- Function: carries one corner of a drone's control board on a stud, so that frame vibration is softened before it reaches the motion sensor.
- Board: 1.6 mm thick, 3 mm hole. It weighs about 8 g, shared by four corners; 0.4 N in all at 5 g.
- Stud: an M2 screw hanging from the deck above, with a nut 4 mm across flats tight against the deck.
- A second such nut closes the stack from below. The stud ends 8.7 mm below the upper nut, and the lower nut is 1.6 mm thick.
- The board's upper side carries parts and needs at least 2.5 mm of air under the upper nut.
- Fitted by hand into the loose board; 40,000 a year.

No metal may bridge stud and board, so the grommet lines the hole as well as both faces. Its 2 mm bore fits the stud, and its 3 mm neck fills the hole over the board's 1.6 mm.

The ends are 4.6 mm across, which matches the nut's corners (4 / cos 30° = 4.6 mm), so the upper nut presses on rubber over its whole face. They overlap the board by 0.8 mm all round, enough to hold and still small enough to squeeze through.

The upper end is 2.9 mm high and gives the parts their air. The lower end is 1.5 mm. With board and nut the stack takes 2.9 + 1.6 + 1.5 + 1.6 = 7.6 mm, so the stud passes the nut by 1.1 mm. The lower rim has a 0.5 mm chamfer, as that end is pulled through the hole.

Silicone is soft enough to be pulled through by hand. It is pressed in a split mould round a plain core pin.

CAD program (build123d, mm):

```python
"""Grommet. z = 0 under the control board"""

from build123d import *

M2 = 2
FC_T = 1.6
FC_HOLE = 3
GROMMET_D, GROMMET_ABOVE, GROMMET_BELOW = 4.6, 2.9, 1.5


def section(points):
    """A half section (radius, z), to be revolved about z."""
    return Face(Wire.make_polygon([(r, 0, z) for r, z in points]))


bore, neck, outer = M2 / 2, FC_HOLE / 2, GROMMET_D / 2
with BuildPart() as grommet:
    revolve(section([(bore, -GROMMET_BELOW), (outer - 0.5, -GROMMET_BELOW), (outer, 0.5 - GROMMET_BELOW), (outer, 0), (neck, 0), (neck, FC_T),
                     (outer, FC_T), (outer, FC_T + GROMMET_ABOVE), (bore, FC_T + GROMMET_ABOVE)]), Axis.Z)

result = grommet.part
```
